Work table of a bench positioning robot. Two parallel guide carriages carry it, and users bolt fixtures to it. Positions are in mm from its centre; x is the direction of travel.

- Carriages: centred at y = ±95. Each has four M5 threads, 11 deep, at x = ±30 and 23.5 either side of its centre line.
- The carriage at y = -95 has two 4 mm dowels standing 6 proud, at (-8, -118.5) and (8, -71.5). The other has none.
- Fixtures: M6 threads, 10 x 10 on a 30 mm pitch, centred. Nothing may stand above the top face.
- Pin holes: four pairs between the threads, 4 mm and right through, 9 apart, centred at (±60, -42) and (±30, 42).
- At least 300 mm square. Fixed ribs stand at y = 190, and a 25 mm finger gap to them is required.
- Load: 70 kg, spread across the table, at the middle or over an edge. Sag between the carriages under 0.05 mm.
- Travel up to 200 mm/s, in a dusty laboratory.
- 60 a year.

The table must stay flat under 70 kg and locate on one carriage only. I mill it from stress-relieved 6061-T6 plate, which keeps its shape when a hundred holes are cut, and anodise it with the holes masked.

It is 330 mm square, so its edge stands at 165, exactly 25 mm from the ribs. At 15 mm thick it sags 687 × 190³ / (48 × 69,000 × 92,800) = 0.015 mm between the carriages. A 10 mm plate would sag 3.4 times as much, about the whole allowance.

The thickness also gives the M6 threads 15 mm of length and leaves 8 mm under the heads of the eight M5 screws. Their counterbores are 7 mm deep, so the heads lie 2 mm below the surface. Two 4.02 mm holes slip over the dowels. The far side has only clearance holes, so that carriage settles where its own rail puts it.

The model, in CadQuery:

```python
"""Table."""

import cadquery as cq

CLEARANCE = {3: 3.4, 4: 4.5, 5: 5.5, 6: 6.6}
COUNTERBORE = {3: 6, 4: 7.5, 5: 9.5, 6: 11}
DOWEL_SLIP = 4.02
MOUNT_INSET = 6.5
DOWEL_X = 8
NARROW = dict(half=30, mounts=(30, 43))
X_SPACING = 190
TABLE, TABLE_THICK, GRID, GRID_PITCH, TABLE_SINK = 330, 15, 10, 30, 7
PIN_HOLE, PIN_HOLE_PAIR, PIN_HOLE_PLACES = 4, 9, ((60, -42), (30, 42))  # pairs of small holes between the grid's
BOTH = (-1, 1)


def mount_holes(s, pairs):
    return [(a * x, b * (s["half"] - MOUNT_INSET)) for x in pairs for a in BOTH for b in BOTH]


def dowel_holes(s):
    return [(side * DOWEL_X, side * (s["half"] - MOUNT_INSET)) for side in BOTH]


def table_screw_holes():
    return [(x, y + side * X_SPACING / 2) for side in BOTH for x, y in mount_holes(NARROW, NARROW["mounts"][:1])]


def table_dowel_holes():
    """Over the front carriage only: the rear one finds its own place."""
    return [(x, y - X_SPACING / 2) for x, y in dowel_holes(NARROW)]


def table_pin_holes():
    return [(a * x + b * PIN_HOLE_PAIR / 2, y) for x, y in PIN_HOLE_PLACES for a in BOTH for b in BOTH]


table = (
    cq.Workplane("XY")
    .box(TABLE, TABLE, TABLE_THICK, centered=(True, True, False))
    .edges("|Z")
    .fillet(3)
    .faces(">Z")
    .workplane(origin=(0, 0, 0))
    .rarray(GRID_PITCH, GRID_PITCH, GRID, GRID)
    .hole(6)  # M6
    .pushPoints(table_screw_holes())
    .cboreHole(CLEARANCE[5], COUNTERBORE[5], TABLE_SINK)
    .pushPoints(table_dowel_holes())
    .hole(DOWEL_SLIP)
    .pushPoints(table_pin_holes())
    .hole(PIN_HOLE)
)

result = table
```
